- Closes a motor clamp round a drone's arm from below, and fixes where the motor stands on the arm.
- Measured from the tube's axis, under the motor, with x along the arm.
- Tube: 45 mm across, 1.5 mm wall, with a 20.25 mm hole in its underside at x 0.
- Upper half: its face is 1 mm above the axis, with M5 threads at x ±30, y ±31. Each screw is tightened to 2 N m, about 2 kN.
- Underneath, a plastic flange, 80 × 44 mm, lies 29 mm below the axis, on M3 screws at x ±33, y ±14. On some arms a lead comes up through its centre into the tube.
- The motor lifts with 230 N.
- Wet and dusty; 12,000 a year.

Friction alone could let the motor creep round or along the tube, so this cap carries a key: a round peg that enters the tube's hole, 19.9 mm across at the tube's surface. The peg is hollow, which gives the lead its way up.

I cast the cap in A380 as a shell 88 × 53 mm with 2.5 mm walls. Besides its end walls, two cradles, 5 mm wide, press the tube 25 mm from the centre. The screws pull between wall and cradle, so little bending arises. Ribs outside, 20 mm from the centre, stiffen the shell.

The screws pass through ears 9 mm thick. The cap's face lies 1 mm below the axis, so a 2 mm gap stays open and the whole force goes into the tube. Four bosses in the floor are tapped M3 for the flange. Holes are finished in a jig, and powder paint covers the rest.

The part in FreeCAD (millimetres):

```python
"""Clamp cap."""

from math import radians, tan

import FreeCAD as App
import Part
from FreeCAD import Vector

SIDES = (1, -1)
CORE_DRAFT = 2
CLEARANCE_HOLE = {3: 3.4, 4: 4.5, 5: 5.5, 6: 6.6, 8: 8.2}
TUBE_D = 45
PEG_D = 20
PEG_BORE = 14
CLAMP_SCREWS = (30, 31)
CLAMP_GAP = 1
CLAMP_EAR = -10
CLAMP_BOTTOM = -29
BELLY_SCREWS = (33, 14)


def lean(height, draft):
    return abs(height) * tan(radians(draft))


def corners(half, about=(0, 0)):
    return [(about[0] + a * half[0], about[1] + b * half[1]) for a in SIDES for b in SIDES]


def both_sides(points):
    return [(s * p[0], *p[1:]) for p in points for s in SIDES]


def copies(shape, points):
    return [shape.translated(Vector(x, y, 0)) for x, y in points]


def peg(d, z0, z1, draft):
    """A round boss or core pin, d across at z0 and narrowing toward z1."""
    return Part.makeCone(d / 2, d / 2 - lean(z1 - z0, draft), z1 - z0, Vector(0, 0, z0))


def rectangle(size, r, z):
    """A rectangular wire at height z, with round corners if r is given."""
    x, y = size[0] / 2 - r, size[1] / 2 - r
    if not r:
        points = [(x, y), (-x, y), (-x, -y), (x, -y), (x, y)]
        return Part.makePolygon([Vector(px, py, z) for px, py in points])
    up = Vector(0, 0, 1)
    return Part.Wire([
        Part.makeCircle(r, Vector(x, y, z), up, 0, 90),
        Part.makeLine(Vector(x, y + r, z), Vector(-x, y + r, z)),
        Part.makeCircle(r, Vector(-x, y, z), up, 90, 180),
        Part.makeLine(Vector(-x - r, y, z), Vector(-x - r, -y, z)),
        Part.makeCircle(r, Vector(-x, -y, z), up, 180, 270),
        Part.makeLine(Vector(-x, -y - r, z), Vector(x, -y - r, z)),
        Part.makeCircle(r, Vector(x, -y, z), up, 270, 360),
        Part.makeLine(Vector(x + r, -y, z), Vector(x + r, y, z)),
    ])


def pad(size, r, z0, z1, draft):
    """A block with round corners, of that size at z0 and narrowing toward z1."""
    inward = lean(z1 - z0, draft)
    end_size = (size[0] - 2 * inward, size[1] - 2 * inward)
    end_r = r - inward if r else 0
    return Part.makeLoft([rectangle(size, r, z0), rectangle(end_size, end_r, z1)], True, True)


def tube_room():
    return Part.makeCylinder(TUBE_D / 2, 400, Vector(-300, 0, 0), Vector(1, 0, 0))


def clamp_body(inset=0):
    return pad((88 - 2 * inset, 53 - 2 * inset), 9 - inset, -CLAMP_GAP, CLAMP_BOTTOM + inset, 6)


def hole(r):
    return Part.makeCylinder(r, 40, Vector(0, 0, CLAMP_BOTTOM - 5))


tapped = True

floor = CLAMP_BOTTOM + 2.5
ears = copies(pad((12, 18), 5.5, -CLAMP_GAP, CLAMP_EAR, 3), corners((CLAMP_SCREWS[0], CLAMP_SCREWS[1] - 3.5)))
ribs = copies(pad((5, 58), 2.2, -CLAMP_GAP, CLAMP_BOTTOM + 1, 3), both_sides([(CLAMP_SCREWS[0] - 10, 0)]))  # outside ribs
p = clamp_body().multiFuse(ears + ribs).removeSplitter()
p = p.cut(clamp_body(2.5))

cradle = pad((5, 60), 0, floor, -8, CORE_DRAFT)
cradles = [c.common(clamp_body(1)) for c in copies(cradle, both_sides([(CLAMP_SCREWS[0] - 5, 0)]))]  # cradles
bosses = copies(peg(8, floor, floor + 5, 3), corners(BELLY_SCREWS))
p = p.multiFuse(cradles + bosses).removeSplitter()
p = p.cut(tube_room())

p = p.fuse(peg(PEG_D + 0.3, floor, -TUBE_D / 2 + 5, 3)).removeSplitter()  # keys the mount to the tube
p = p.cut(peg(PEG_BORE + 1, CLAMP_BOTTOM, -TUBE_D / 2 + 5, 3))
if tapped:
    for screw in copies(hole(CLEARANCE_HOLE[5] / 2), corners(CLAMP_SCREWS)):
        p = p.cut(screw)
    for screw in copies(hole(1.5), corners(BELLY_SCREWS)):
        p = p.cut(screw)

result = p.removeSplitter()
Part.show(result)
```
